When someone draws a battery pack out of the robot, it must not tip up at the back. Design what holds it down.

The pack has a painted steel case, weighs 11 kg, is 500 mm long and 88 mm high, and slides on the chassis floor. Measure from the sill, which is level with the parked pack's front face. The plate over the bay is 114 mm above the floor, and its front edge lies 20 mm behind the sill. It is 8 mm thick and has countersunk holes for M4 × 20 screws on the bay's centreline, 40 and 245 mm behind the sill. A cover's inner face lies 3 mm behind the sill. With the last 100 mm still inside, the pack's back edge pushes up with about 160 N. It rubs at every swap, dry. Two bays per robot, so 80 a year.

The pack only tips once its middle has passed the sill, and by then its back edge is within 250 mm of it. So the keeper needs to cover just that stretch: 260 mm, from 5 to 265 mm behind the sill.

It fills the height over the pack. A depth of 25 mm in the 26 mm gap leaves 1 mm of play, which keeps the pack level without binding. The push goes straight up into the plate, so the screws carry little more than the rubbing, and 12 mm of width is plenty.

I use acetal because it slides dry on the pack's painted steel and doesn't scratch it. The strip is sawn from flat bar, with no tooling. The front end tapers by 3 mm a side over 15 mm, so a pack pushed in slightly high is led under it. Only this tapered tip stands out in front of the plate. Two blind M4 threads, 14 mm deep, take the 12 mm of screw that comes through the plate.

The part in CadQuery (millimetres):

```python
"""Battery keeper. It lies 1 over a pack, and keeps it level while it is drawn out.

y is up. z = 0 is its back end, 265 behind the sill, and z runs toward the sill. KEEPER.end is its place in the robot, and isn't used here.
"""

import cadquery as cq

PITCH = {2.5: 0.45, 3: 0.5, 4: 0.7, 5: 0.8, 6: 1, 8: 1.25, 12: 1.75}
GUIDE = 12
LEAD_IN = (3, 15)


class KEEPER:
    h = 25
    l = 260
    end = -55
    screws = (20, 225)


def tap(body, plane, points, d, depth):
    """Blind threads at their major diameter, drilled three pitches deeper."""
    return (
        body.copyWorkplane(plane)
        .pushPoints(points)
        .circle(d / 2)
        .cutBlind(depth)
        .pushPoints(points)
        .circle((d - PITCH[d]) / 2)
        .cutBlind(depth + 3 * PITCH[d])
    )


def tapered(w, length):
    """A strip's outline, with a lead-in on both sides of its front end."""
    half = [(w / 2, 0), (w / 2, length - LEAD_IN[1]), (w / 2 - LEAD_IN[0], length)]
    return half + [(-x, z) for x, z in half[::-1]]


keeper = (
    cq.Workplane("YZ")
    .polyline(tapered(KEEPER.h, KEEPER.l))
    .close()
    .extrude(GUIDE / 2, both=True)
)
top = cq.Workplane("XZ", origin=(0, KEEPER.h / 2, 0))
keeper = tap(keeper, top, [(0, z) for z in KEEPER.screws], 4, 14)

result = keeper
```
